As a press brake's ram sinks by its own weight, each cylinder fills from a tank behind it. This pipe brings the oil to the cylinder's filling valve, and takes it back on the return: about 190 l/min either way, almost without pressure. It must never draw air.

Measure from the valve's port, 59 mm in bore, which faces backward. The pipe starts flush with the port's face. It passes a 78 mm steel plate that begins there, then the tank's front wall, 203 to 209 mm back. Both holes are 65.4 mm, and both joints must be oil-tight.

Inside, the tank measures 368 mm from front to back. Its floor lies 244 mm below the port's axis and its lid 65 mm above. The oil can fall to 110 mm below the axis. A side frame stands 50 mm beside the axis. The lid goes on last, so the pipe can be lowered in and pushed forward through the holes.

Two per machine, 80 a year.

The pipe has to reach well under the oil, yet go into a tank only 368 mm deep from front to back. I use seamless S235 tube, 65 x 3 mm, with one mandrel bend, welded to plate and tank wall.

Its 59 mm bore carries on the port's, and the oil moves at 3.17 million mm³/s / 2,730 mm² = 1.2 m/s.

The bend has a radius of 120 mm and starts 213 mm from the port. That is 4 mm past the tank's wall, so only straight tube lies in the two holes. From its front end to the back of the drop the pipe measures 333 + 32.5 = 365.5 mm. It therefore passes down into the open tank with 2.5 mm to spare; a radius 10 mm larger, starting at the same place, would not.

The open end hangs 210 mm below the axis, 100 mm under the lowest oil. The 34 mm left above the floor gives an inlet of π x 59 x 34 = 6,300 mm², over twice the bore's area.

The part in FreeCAD (millimetres):

```python
"""Prefill pipe."""

import FreeCAD as App
import Part
from FreeCAD import Vector

CYL_W = 254
SHOULDER = 20
PREFILL_D = 65
PREFILL_WALL = 3
PREFILL_R = 120
PREFILL_BACK = 440
PREFILL_DIP = 210
PREFILL_LINE = [(0, CYL_W / 2 - SHOULDER, 0), (0, PREFILL_BACK, 0), (0, PREFILL_BACK, -PREFILL_DIP)]
d = PREFILL_D
wall = PREFILL_WALL
r = PREFILL_R

start, corner, end = [Vector(*at) - Vector(*PREFILL_LINE[0]) for at in PREFILL_LINE]
bend_start = corner - Vector(0, r, 0)
bend_end = corner - Vector(0, 0, r)
bend_centre = bend_start - Vector(0, 0, r)
bend_axis = Vector(-1, 0, 0)

outer = Part.Face(Part.Wire(Part.makeCircle(d / 2, start, Vector(0, 1, 0))))
inner = Part.Face(Part.Wire(Part.makeCircle(d / 2 - wall, start, Vector(0, 1, 0))))
section = outer.cut(inner).Faces[0]
bend_section = section.translated(bend_start - start)
dip_section = bend_section.rotated(bend_centre, bend_axis, 90)

back = section.extrude(bend_start - start)
bend = bend_section.revolve(bend_centre, bend_axis, 90)
dip = dip_section.extrude(end - bend_end)

result = back.multiFuse([bend, dip]).removeSplitter()
Part.show(result)
```
